A parking brake holds the main swivel of a manipulator arm. This is the body that straddles the brake disc and floats, so that one air cylinder closes two pads.

Datum: the pads' centre on the disc's mid-plane; outward is away from the swivel.
- Disc: 6 mm thick, its edge 20 mm outward.
- Pads: 30 mm across, 8 thick, 0.5 mm off the disc when open. The fixed one takes an M5 screw.
- The moving pad's shoe is 31.9 in diameter and 21.5 long; the piston rod stands 9 mm out of the cylinder.
- Cylinder: 80 bore, 95.5 square, four M8 screws on a 72 mm square.
- Two guide pins, 15.92 in diameter, 44 mm outward and 62 mm to each side. Their stop washers lie 24 mm beyond the mid-plane, on the side away from the cylinder.
- Clamping force: up to 3.4 kN at 0.7 MPa.

Sixty a year, indoors.

At 60 a year a casting pattern does not pay, so the body is milled from a 6061-T6 block in three set-ups and anodised.

The neighbours set its height. Disc, gap and pad put the throat's faces 11.5 from the mid-plane; shoe and rod add 30.5, so the cylinder's face is at 42. The other face is at 24, on the washers. The throat runs 23 outward, 3 mm past the disc's edge.

The arm under the fixed pad is the thin place, 12.5 mm. At its root 3.4 kN × 23 mm bends a section 96 wide: 78 N m / 2.5 cm³ = 31 MPa, low for this alloy. The back is 35 mm deep.

A 32 mm bore guides the shoe, so the body takes the pad's drag and the piston rod does not. Two 16 mm bores run the full 66 mm height, for a long bearing on the pins. They sit in rounded lobes beside the cylinder, which keeps the rest of the block only 96 wide.

The part in build123d (millimetres):

```python
"""Slew caliper."""

from collections import namedtuple
from build123d import *

PITCH = {4: 0.7, 5: 0.8, 6: 1, 8: 1.25, 10: 1.5, 12: 1.75, 16: 2}
SIDES = (-1, 1)


def grid(wide, high, x=0, y=0):
    """The corners of a rectangle."""
    return [(x + i * wide / 2, y + j * high / 2) for i in SIDES for j in SIDES]


DISC_T = 6
Compact = namedtuple("Compact", "bore stroke side length holes screw rod stand thread round", defaults=[False])  # rods, and the square bodies' holes, to ISO 21287
BRAKE_80 = Compact(80, 10, 95.5, 64, 72, 8, 20, 9, 12)
Caliper = namedtuple("Caliper", "cylinder radius width back throat guide_x guide_y")
SLEW_CALIPER = Caliper(BRAKE_80, 170, 96, 58, 23, 44, 62)  # with a lining friction of 0.4 and air at 0.5 MPa it holds 320 N m
PAD_T = 8
PAD_GAP = 0.5
THROAT = DISC_T / 2 + PAD_GAP + PAD_T  # half the caliper's opening
CALIPER_LOW = -24
CALIPER_TOP = 42
GUIDE_D = 16
SHOE_BORE, CALIPER_THREAD = 32, 14
WAYS = {"+X": ((1, 0, 0), (0, 1, 0)), "-X": ((-1, 0, 0), (0, -1, 0)), "+Y": ((0, 1, 0), (-1, 0, 0)),
        "-Y": ((0, -1, 0), (1, 0, 0)), "+Z": ((0, 0, 1), (1, 0, 0)), "-Z": ((0, 0, -1), (1, 0, 0))}


def at(x=0, y=0, z=0, way="+Z"):
    """A place whose z points that way; where the way is level, its y points up."""
    return Location(Plane((x, y, z), x_dir=WAYS[way][1], z_dir=WAYS[way][0]))


DOWN = (Align.CENTER, Align.CENTER, Align.MAX)


def drill(face, points, d, depth):
    """Flat-ended holes into a face, whose z points out of the metal."""
    with Locations(*[face * Pos(*p) for p in points]):
        Cylinder(d / 2, depth, align=DOWN, mode=Mode.SUBTRACT)


def tap(face, points, size, depth):
    """Blind threads, with their core holes three pitches deeper."""
    drill(face, points, size, depth)
    drill(face, points, round(size - PITCH[size] + 0.01, 1), depth + 3 * PITCH[size])


CENTRE = [(0, 0)]


def carrier_width(caliper):
    return 2 * (caliper.guide_y + caliper.back - caliper.guide_x)


def caliper_outline(c):
    lobe = c.back - c.guide_x
    with BuildSketch() as outline:
        RectangleRounded(c.width, c.width, 7)
        with Locations((c.guide_x, 0)):
            SlotCenterToCenter(2 * c.guide_y, 2 * lobe, rotation=90)
        fillet([outline.vertices().sort_by_distance((c.guide_x - lobe, s * c.width / 2))[0] for s in SIDES], 11)
    return outline.sketch


c = SLEW_CALIPER

with BuildPart() as body:
    extrude(Pos(0, 0, CALIPER_LOW) * caliper_outline(c), amount=CALIPER_TOP - CALIPER_LOW)
    with Locations((c.throat, 0, 0)):
        Box(c.width, 2 * carrier_width(c), 2 * THROAT, align=(Align.MAX, Align.CENTER, Align.CENTER), mode=Mode.SUBTRACT)
    top = at(z=CALIPER_TOP)
    drill(top, CENTRE, SHOE_BORE, CALIPER_TOP)  # guides the shoe and takes its drag
    drill(top, [(c.guide_x, s * c.guide_y) for s in SIDES], GUIDE_D, CALIPER_TOP - CALIPER_LOW)
    tap(top, grid(c.cylinder.holes, c.cylinder.holes), c.cylinder.screw, CALIPER_THREAD)
    drill(at(z=CALIPER_LOW, way="-Z"), CENTRE, 5, -CALIPER_LOW)

result = body.part
```
